On a welding robot, a post on the base must end the waist's travel beyond the software limit, 170 mm from the waist axis, where a steel tooth on the turning turret sweeps past 45 to 60 mm above the base's lug. It stands in a blind hole in that lug, reamed to 25 mm H7 for 39 mm and 24.8 mm wide for one more, is held by an M8 set screw from the side 20 mm down, and carries a urethane sleeve of 24.6 mm bore, 33 mm outside and 20 mm length at the tooth's height, while the turret's underside passes 60 mm above the lug. It must bear the drive's peak torque of 690 N m unbent and absorb one full-speed crash of 240 J, after which it may be replaced; 400 are needed a year.

The post should be strong enough for the drive, yet yield in a crash, so I turn it from soft S235 bar.

Peak torque gives 690 / 0.17 = 4.1 kN, about 51 mm above the lug. On a 25 mm section that is 4,100 × 51 / 1,534 = 136 MPa, below the 225 MPa yield of S235 at this thickness.

In a crash the section turns fully plastic at 225 × 25³ / 6 = 586 N m. Absorbing 240 J then takes 240 / 586 = 0.41 rad, about 23 degrees of bend. A hardened pin would bend less and pass a higher force to the reducer.

The pin is 24.96 mm in diameter, so it slides into the reamed hole and, once the turret is lifted off, comes out again when bent. Its last 1.5 mm is 24.4 mm, to clear the narrower bottom of the hole. It stands 57 mm out, 3 mm under the turret. The top is chamfered to lead the tight sleeve on.

The part in CadQuery (millimetres):

```python
"""Stop block."""

import cadquery as cq

LEAD = 0.5
PLAY = 0.04
STOP_D = 25
STOP_SOCKET = 40
STOP_Z = (110, 167)

r_foot = (STOP_D - 0.6) / 2
r_pin = (STOP_D - PLAY) / 2
z_step = 1.5 - STOP_SOCKET
z_top = STOP_Z[1] - STOP_Z[0]

# half section (r, z), revolved about z
stop = (
    cq.Workplane("XZ")
    .polyline([
        (0, -STOP_SOCKET),
        (r_foot, -STOP_SOCKET),
        (r_foot, z_step),
        (r_pin, z_step + LEAD),
        (r_pin, z_top - LEAD),
        (r_pin - LEAD, z_top),
        (0, z_top),
    ])
    .close()
    .revolve(360, (0, 0, 0), (0, 1, 0))
)

result = stop
```
